- Short end wall of a box-shaped lid, between the lid's front and back walls; two per lid, 400,000 a year.
- Datum: inner face, middle of the length, outer face of the lid's top.
- Front and back walls: inner faces 118 mm either side of the middle. Each has an upright groove 3 mm wide and 3 mm deep, starting in line with this wall's inner face and running out at the rim.
- Top panel: 6 mm thick, flush with the lid's top. A tongue 2.8 mm thick projects 2.8 mm all round it, from 3.2 to 6 mm below the top, and also runs into the grooves of the front and back walls.
- Rim: 45 mm from the top, level with its neighbours.
- Outer top edge continues the neighbours' 10 mm radius. A 0.5 mm covering is wrapped over it and turned in at the rim.
- Load: handling only. Dry rooms.

This wall closes the box and locates the panel. It is flat and needs only grooves, tongues and rounded edges, so I rout it from 9 mm MDF.

The body is 236 mm long, to butt against both neighbours. At each end a tongue 2.8 mm thick runs on for another 2.8 mm, leaving 0.2 mm for glue in the 3 mm grooves. The tongues start 6 mm from the top, because the panel's own tongue fills the neighbours' grooves above that point.

A 3 x 3 mm groove along the inner face, 3 to 6 mm from the top, takes the panel. Under the rounded top edge, about 1.9 mm of board is left behind it. The outer top edge has the 10 mm radius of its neighbours. The rim's edges are rounded to 1 mm for the covering's fold. Nothing is handed, so one piece serves both ends.

The model, in CadQuery:

```python
"""Lid side."""

import math

import cadquery as cq

CASE_D = 255
LID_H = 46
EDGE_R = 10
RIM_R = 1
SKIN = 0.5
WALL = 9
PANEL = 6
TONGUE = 3
GLUE_GAP = 0.2
WOOD_X = CASE_D / 2 - SKIN
IN_X = WOOD_X - WALL
LID_WALL = LID_H - 2 * SKIN


def wall_section(height):
    # the edge round is cut off by the inner face just before it runs out
    toe = EDGE_R - math.sqrt(EDGE_R**2 - (EDGE_R - WALL) ** 2)
    return (
        cq.Workplane("YZ")
        .moveTo(toe, 0)
        .lineTo(height - RIM_R, 0)
        .tangentArcPoint((RIM_R, RIM_R))
        .lineTo(height, WALL - RIM_R)
        .tangentArcPoint((-RIM_R, RIM_R))
        .lineTo(EDGE_R, WALL)
        .tangentArcPoint((toe, 0), relative=False)
        .close()
    )


height = LID_WALL

# groove for the panel
groove = (
    cq.Workplane("YZ")
    .moveTo(PANEL - TONGUE, 0)
    .rect(TONGUE, TONGUE, centered=False)
    .extrude(IN_X, both=True)
)

# end tongues
tongue_zone = (
    cq.Workplane("YZ")
    .moveTo(PANEL, 0)
    .rect(height, TONGUE - GLUE_GAP, centered=False)
    .extrude(IN_X + TONGUE, both=True)
)
tongues = (
    wall_section(height)
    .extrude(IN_X + TONGUE - GLUE_GAP, both=True)
    .intersect(tongue_zone)
)

wall = wall_section(height).extrude(IN_X, both=True).cut(groove).union(tongues)

result = wall
```
